The deck is the lowest load level of a delivery robot. It takes 150 kg, 1,470 N, possibly all in the middle; count double for bumps. Coordinates are (left, rearward) from the robot's centre.

Below it stand four 20 mm posts with M6 threads, at (±90, -95) and (±110, 124). Column feet stand on it at 225 ahead and behind, each clamped to bars underneath by four M6 screws, ±20 across and ±8 along. A lead passes at (63, -225) in a grommet that needs a 24 mm hole. A socket block hangs below from three M3 screws at 230 left, 42, 65 and 88 rearward. Users bolt fixtures to M8 threads at (±200, -134) and (±200, 154).

Crates slide over the top, so nothing may stand proud at the posts or the sockets. Stay inside 520 x 560. 1,500 a year.

Taking a 200 mm wide strip between the front and rear posts, 219 mm apart, the doubled load in the middle gives 2 x 1,470 x 219/4 = 161 N m. At 6 mm thick that is 134 MPa. At 4 mm it would be 302, more than the 240 or so that 6061-T6 bears. So it is 6 mm, and in aluminium the plate weighs only 3.5 kg.

A flat plate with holes is quickest cut by laser, and needs no tool. The outline is 488 x 545 mm with large rounded corners, so nobody catches a shin on it.

The screws into the posts and the socket block are countersunk, and crates slide over them. The feet's screws come from below through plain 6.6 mm holes. The M8 fixture threads go right through the plate. Powder coating takes the scuffing.

The part in FreeCAD (millimetres):

```python
"""Deck."""

import math

import FreeCAD as App
import Part
from FreeCAD import Vector

GROMMET = 24
DECK_T = 6
DECK_OUTLINE = [(0, -296, 165), (244, -160, 110), (244, 175, 150), (0, 302, 230), (-244, 175, 150), (-244, -160, 110)]
DECK_POSTS = [(90, -95), (-90, -95), (110, 124), (-110, 124)]
FIXTURE_HOLES = [(200, -134), (-200, -134), (200, 154), (-200, 154)]
PORT_SCREWS = [(230, 42), (230, 65), (230, 88)]
BEAM_X = 20
MAST_LEAD_HOLE = 63
COLUMN_Y = 225
FOOT_SCREW = 8
CLEAR = {3: 3.4, 6: 6.6}


def four(x, y):
    return [(x, y), (-x, y), (-x, -y), (x, -y)]


def moved(points, dx=0, dy=0):
    return [(x + dx, y + dy) for x, y in points]


def rounded_outline(corners):
    """A face within corners (x, y, radius)."""
    points = [Vector(x, y, 0) for x, y, r in corners]
    arcs = []
    for i, (x, y, r) in enumerate(corners):
        corner = points[i]
        to_last = (points[i - 1] - corner).normalize()
        to_next = (points[(i + 1) % len(points)] - corner).normalize()
        inward = (to_last + to_next).normalize()
        half = to_last.getAngle(to_next) / 2
        tangent = r / math.tan(half)
        start = corner + to_last * tangent
        middle = corner + inward * (r / math.sin(half) - r)
        end = corner + to_next * tangent
        arcs.append((start, middle, end))

    edges = []
    for i, (start, middle, end) in enumerate(arcs):
        edges.append(Part.Arc(start, middle, end).toShape())
        edges.append(Part.LineSegment(end, arcs[(i + 1) % len(arcs)][0]).toShape())
    return Part.Face(Part.Wire(edges))


def cylinders(holes, height):
    """Cylinders for a table of holes: (points, diameter)."""
    return [Part.makeCylinder(d / 2, height, Vector(x, y, 0)) for points, d in holes for x, y in points]


FOOT_SCREWS = [p for s in (-1, 1) for p in moved(four(BEAM_X, FOOT_SCREW), 0, s * COLUMN_Y)]
DECK_CUT = [(FOOT_SCREWS, CLEAR[6]), ([(MAST_LEAD_HOLE, -COLUMN_Y)], GROMMET)]
DECK_TAPPED = [(FIXTURE_HOLES, 8)]


def plate(outline, holes, thickness):
    return outline.extrude(Vector(0, 0, thickness)).cut(cylinders(holes, thickness))


def countersunk_hole(x, y, radius, sink_radius):
    """A through hole with a 90 degree countersink at the top of the deck."""
    depth = sink_radius - radius
    hole = Part.makeCylinder(radius, DECK_T, Vector(x, y, 0))
    sink = Part.makeCone(radius, sink_radius, depth, Vector(x, y, DECK_T - depth))
    return hole.fuse(sink)


def make_deck():
    deck = plate(rounded_outline(DECK_OUTLINE), DECK_CUT + DECK_TAPPED, DECK_T)
    for points, m in ((DECK_POSTS, 6), (PORT_SCREWS, 3)):
        deck = deck.cut([countersunk_hole(x, y, CLEAR[m] / 2, 1.12 * m) for x, y in points])
    return deck


result = make_deck()
Part.show(result)
```
